Two water manifolds, 40 mm square tubes, hang under the roof of a power cabinet, and a pair of cross members holds them, each loaded with up to 150 N. From the cabinet's middle plane, the two frame rails that bear a cross member are 40 mm wide and centred 322.5 mm out, with an M6 thread in each underside; the manifolds lie 48 mm out, their tops 20 mm below the rails, and are pressed up against the cross member by a strap whose M6 bolts come from below, 85 mm out. It is fitted from the side after the frame has been welded, must stay inside the side panels' seats at 342.5 mm, and 400 are used a year.

The gap between rails and manifolds is 20 mm, so a rectangular tube of 40 x 20 mm with 3 mm walls fills it and needs no packing. Of the load, each strap bolt carries 75 N, 237.5 mm from the rail's screw. That makes 17,800 N mm on about 1,600 mm3, or 11 MPa.

A screw through both walls would squeeze the tube as it is tightened. I drill 6.6 mm in the upper wall only and 12 mm in the lower one. The head of an M6 cap screw, 10 mm wide, passes the larger hole and bears on the upper wall, so a short screw pulls the tube straight against the rail.

The strap's bolts go into M6 threads in the lower wall, 85 mm out, and no nuts are needed inside the tube. Its length of 681 mm keeps each end 2 mm short of the panels' seats. Sawing, drilling and tapping are all it takes at 400 a year.

CAD program (OpenSCAD, mm):

```openscad
// Manifold carrier.

$fn = 96;

WIDTH = 700;
PAN = 7.5;  // depth of the folded walls and panels
TUBE = 40;
TUBE_WALL = 3;
TUBE_R = 5;
FRAME_X = WIDTH / 2 - PAN;
RAIL_X = FRAME_X - TUBE / 2;
CARRIER_T = 20;
CARRIER_ACCESS = 12;
STRAP_BOLT_X = 85;
CLEAR_M6 = 6.6;
BOTH = [-1, 1];

module boss(d, z0, z1, points = [[0, 0]]) {
    for (p = points)
        translate([p[0], p[1], min(z0, z1)])
            cylinder(d = d, h = abs(z1 - z0));
}

module rounded_rectangle(w, h, r) {
    offset(r = r)
        square([w - 2 * r, h - 2 * r], center = true);
}

// Runs along +x from the origin, w along y and h along z
module box_tube(w, h, length, wall = TUBE_WALL, r = TUBE_R) {
    rotate([90, 0, 90])
        linear_extrude(height = length)
            difference() {
                rounded_rectangle(w, h, r);
                rounded_rectangle(w - 2 * wall, h - 2 * wall, r - wall);
            }
}

module carrier() {
    difference() {
        translate([2 - FRAME_X, 0, 0])
            box_tube(TUBE, CARRIER_T, 2 * FRAME_X - 4);
        boss(CLEAR_M6, 0, CARRIER_T, [for (s = BOTH) [s * RAIL_X, 0]]);
        boss(CARRIER_ACCESS, -CARRIER_T, 0, [for (s = BOTH) [s * RAIL_X, 0]]);  // the screws' heads bear on the upper wall
        boss(6, -CARRIER_T, 0, [for (s = BOTH) [s * STRAP_BOLT_X, 0]]);
    }
}

carrier();
```
